In a compact chiller the circulation pump hangs under the steel deck that carries the tank. This part joins the two.

- Datum: the pump's vertical axis and the deck's underside; x right, y back, z up.
- Pump foot: upright, 62 mm wide, 18 mm high and 3 mm thick, with its front face at y = −36 mm. Two M4 × 8 screws from behind, at x = ±25, z = −92.1 mm.
- Deck: 1.9 mm thick, with two M4 screws from above at x = ±25, y = −26 mm.
- An insulated hose, 31 mm across, runs up the pump's axis to the deck.
- An insulated vessel in front reaches back to y = −39.5 mm. It is round and upright, 43 mm across, with its axis at x = 8, y = −61 mm.
- The pump weighs 240 g, and its weight acts on its axis.
- Warm, sometimes damp air.
- No room for a spanner on the far side of the screws.
- 1,500 a year.

Between the pump's foot and the vessel in front there are 3.5 mm, so only a flat web fits there. A plain angle of 1.9 mm sheet leaves 1.6 mm free. The pump's nuts stand 2 mm out of the web's front and the screws' ends 3.1 mm, but they sit at x = ±25, where the round vessel curves away and leaves them over 3 mm.

That is strong enough. The pump's 2.4 N acts 36 mm from the web, which makes 85 N·mm. Across the nut holes the web is 66 − 2 × 5.4 = 55 mm wide, and sees 85 / (55 × 1.9² / 6) = 2.6 MPa.

The flange points back over the pump, as the vessel is in the way at the front. It is 20 mm deep and stops 2.4 mm short of the insulated hose. The web goes 10 mm below the pump's screws.

All four holes are 5.4 mm and take press-in M4 nuts, so every screw can be driven from one side. The holes in the flange begin 5.4 mm beyond the bend, which keeps them round.

Laser cutting and one bend need no tool of their own. The sheet's zinc protects it in damp air without painting.

CAD program (OpenSCAD, mm):

```openscad
// Pump bracket, drawn where it sits in the chiller: the pump's axis is at
// x = -166, y = 229, and the deck's underside at z = 342.1.

$fn = 96;

PLATE = 1.9;
NUT_HOLE = 5.4;
DECK = 344;
UNDER_DECK = DECK - PLATE;
PORT_AT = [253, 330];
PORT_PITCH = 48;
OUT_Y = PORT_AT[0] - PORT_PITCH / 2;
PUMP_AT = [-166, OUT_Y];
PUMP_Z = 287;
PUMP_FOOT = 36;
PUMP_HOLES = 50;
PUMP_DROP = 37;

web = PUMP_AT[1] - PUMP_FOOT - PLATE;
width = 66;
flange = 20;
foot = PUMP_Z - PUMP_DROP - 10;
radius = 2 * PLATE;  // outside of the bend

function arc(centre, r, from, to, steps = $fn / 4) =
    [for (i = [0:steps]) let (a = from + (to - from) * i / steps) centre + r * [cos(a), sin(a)]];

module pierce(d) {
    translate([0, 0, -6])
        cylinder(d = d, h = 9);
}

// Sheet bent along its top corner, drawn in y and z.
module section() {
    bend = [web + radius, UNDER_DECK - radius];
    polygon(concat(
        [[web + flange, UNDER_DECK]],
        arc(bend, radius, 90, 180),
        [[web, foot], [web + PLATE, foot]],
        arc(bend, radius - PLATE, 180, 90),
        [[web + flange, UNDER_DECK - PLATE]]
    ));
}

difference() {
    translate([PUMP_AT[0] - width / 2, 0, 0])
        rotate([90, 0, 90])
            linear_extrude(width)
                section();

    for (side = [-1, 1]) {
        // pump
        translate([PUMP_AT[0] + side * PUMP_HOLES / 2, PUMP_AT[1] - PUMP_FOOT + 3, PUMP_Z - PUMP_DROP])
            rotate([-90, 0, 0])
                pierce(NUT_HOLE);
        // deck
        translate([PUMP_AT[0] + side * PUMP_HOLES / 2, PUMP_AT[1] - PUMP_FOOT + 10, DECK])
            pierce(NUT_HOLE);
    }
}
```
